When a turntable's deck is craned into its pit, the lowest collar on its centre pin must steer it into a pedestal bore of 210.4 mm, starting up to 40 mm off centre, and lead in the bearing housing just above, whose foot begins at 194 mm diameter. In service the same collar carries a disc spring of 180 x 92 mm that presses down near its inner edge with up to 37 kN. The pin's neck is 91 mm; measured from the deck's seat, the spring ends at 146 mm and an M90 thread runs from 164 to 190 mm, for a nut of 120 mm diameter that is 17.8 mm high with its washer. Sixty are needed a year.

One collar does both jobs: flat on top for the spring, conical below for the landing.

Its height is bracketed. Under 16 mm the nut would run past the start of its thread; over 26 mm the nut would overhang the pin's end. I choose 23 mm.

The cone starts at 120 mm, level with the nut's rim, and grows to 196 mm. Its tip enters a 210.4 mm bore from 45 mm aside. The slope is about 23 degrees from level, steep enough to slide when greased. A 7 mm land at full diameter covers the housing's 194 mm foot, so that edge can't catch.

The spring bears close to the bore, right above the nut, so the wide rim is hardly bent. A 91.3 mm bore slips over the neck. C45 hollow bar is turned in two holds, the second on the land, and blackened.

CAD program (FreeCAD, mm):

```python
"""Kingpin nose. The lower spring's seat. Its greased cone finds the pedestal's bore from 40 mm aside.
z = 0 is the face toward the nut, 169 mm below the deck's seat, and z points up."""

import math
import FreeCAD as App
import Part
from FreeCAD import Vector

NECK_D = 91
NECK_PLAY = 0.3
NOSE_D, NOSE_TIP_D, NOSE_H, NOSE_LAND = 196, 120, 23, 7


def chamfered(profile):
    """The corners of a closed profile; a third number on a point is its chamfer."""
    points = []
    for before, here, after in zip(profile[-1:] + profile[:-1], profile, profile[1:] + profile[:1]):
        if len(here) == 2:
            points.append(here)
            continue
        for other in (before, after):
            share = here[2] / math.dist(here[:2], other[:2])
            points.append((here[0] + (other[0] - here[0]) * share, here[1] + (other[1] - here[1]) * share))
    return points


def half_section(profile):
    """The face of a round piece from its (radius, z) corners."""
    points = [Vector(r, 0, z) for r, z in chamfered(profile)]
    return Part.Face(Part.makePolygon(points + points[:1]))


NECK_BORE = NECK_D + NECK_PLAY
KINGPIN_NOSE = [(NECK_BORE / 2, 0, 1), (NOSE_TIP_D / 2, 0), (NOSE_D / 2, NOSE_H - NOSE_LAND), (NOSE_D / 2, NOSE_H, 0.5), (NECK_BORE / 2, NOSE_H, 0.3)]

result = half_section(KINGPIN_NOSE).revolve(Vector(0, 0, 0), Vector(0, 0, 1), 360)
Part.show(result)
```
